Two eyes give a toy robot its face. Each is pushed on a peg at the front edge of the head's tray. Datum: the peg's axis and the tray's front face.

- Peg: 3.6 mm diameter, 2 mm long, with a small chamfer.
- Behind the front face the peg continues as a rib, 3.6 mm wide and round below, for 3.8 mm. It joins the tray's underside 0.9 mm above the axis.
- The second eye's peg is 14.8 mm to the side.
- Seen from the front, the eye should be round and have a sunken pupil.
- It must not turn on its peg or tip when a drumstick, raised by hand, knocks against it.
- Push on and pull off by hand, 40 N at most.
- 200,000 a year.

The eye is an ABS ring of 8.4 mm diameter and 3 mm thickness, which leaves 6.4 mm between the two. The peg fills only the first 2 mm of the through hole. The last millimetre stays open and widens like a funnel, which makes the pupil.

The hole has 0.1 mm of play and three ribs with 0.15 mm of interference, so a hand can seat it.

So short a seat could tip or turn. I add a half sleeve behind the ring, 2.8 mm long, that cups the rib from below. Its upper edges end 0.1 mm under the tray, so the eye can't turn. The sleeve's inside is 0.4 mm clear of the rib's round and 0.25 mm clear of its sides at the upper edges, so it doesn't disturb the fit on the peg.

The mould parts at the ring's back face, with the sleeve and the pin for the hole in the core. The funnel widens toward the front, so the cavity forms it and shuts on the pin's end. The front stays clean, and the gate is at the bottom edge.

CAD program (OpenSCAD, mm):

```openscad
// Eye. The ring's back lies on z = 0; the half sleeve behind it cups the tray's rib from -Y.

$fn = 96;

FIT = 0.1;  // play of a push fit's wall, on the diameter
CRUSH = 0.15;
// slim ribs: 10 to 30 N seats or draws a piece, and the wall sees under 20 MPa
RIB_ANGLE = 60;
RIB_LAND = 0.04;
RIB_RAMP = 15;
RIB_L = 4;
LEAD_IN = 0.3;
EYE_DROP = 0.9;
EYE_D = 8.4;
EYE_T = 3;
EYE_PEG_D = 3.6;
EYE_SLEEVE_D = 7.2;
EYE_SLEEVE_L = 2.8;
eps = 0.01;

// The room of a round hole that goes up from z = 0, with a lead-in at its mouth.
module socket(d, depth, lead_in = LEAD_IN) {
    deep = 1.5 * lead_in;
    translate([0, 0, -eps]) {
        cylinder(d = d, h = depth + 2 * eps);
        cylinder(r1 = d / 2 + lead_in + eps, r2 = d / 2 + lead_in - deep, h = deep + eps);
    }
}

// Ribs round a peg of the size d, between two heights; each begins with a ramp.
module crush_ribs(d, start, end, angles, crush = CRUSH) {
    crest = (d - crush) / 2;
    height = 0.25;
    flank = tan(RIB_ANGLE / 2);
    half = RIB_LAND / 2 + height * flank;
    difference() {
        translate([0, 0, start])
            linear_extrude(end - start)
                difference() {
                    for (angle = angles)
                        rotate(angle)
                            polygon([
                                [crest - RIB_LAND / 2 / flank, 0],
                                [crest + height, -half],
                                [crest + height, half]
                            ]);
                    circle(crest);
                }
        translate([0, 0, start - eps])
            cylinder(
                r1 = crest + 0.15 + eps * tan(RIB_RAMP),
                r2 = crest - 0.05,
                h = 0.2 / tan(RIB_RAMP) + eps
            );
    }
}

// The room for a peg of the size d: the wall has play; three straight ribs alone grip.
module push_socket(d, depth, lead_in = LEAD_IN, crush = CRUSH) {
    difference() {
        socket(d + FIT, depth, lead_in);
        crush_ribs(d, max(lead_in, depth - RIB_L), depth, [0, 120, 240], crush);
    }
}

module ring(chamfer = 0.5) {
    r = EYE_D / 2;
    rotate_extrude()
        polygon([
            [0, 0],
            [r, 0],
            [r, EYE_T - chamfer],
            [r - chamfer, EYE_T],
            [0, EYE_T]
        ]);
}

module half_sleeve() {
    translate([0, 0, -EYE_SLEEVE_L])
        linear_extrude(EYE_SLEEVE_L + eps)
            difference() {
                circle(d = EYE_SLEEVE_D);
                circle(EYE_PEG_D / 2 + 0.4);
                translate([-EYE_D / 2, EYE_DROP - 0.1])
                    square(EYE_D);
            }
}

difference() {
    union() {
        ring();
        half_sleeve();
    }
    push_socket(EYE_PEG_D, EYE_T);
    translate([0, 0, EYE_T - 0.9])
        cylinder(
            r1 = EYE_PEG_D / 2,
            r2 = EYE_PEG_D / 2 + 0.7 * (0.9 + eps) / 0.9,
            h = 0.9 + eps
        );
}
```
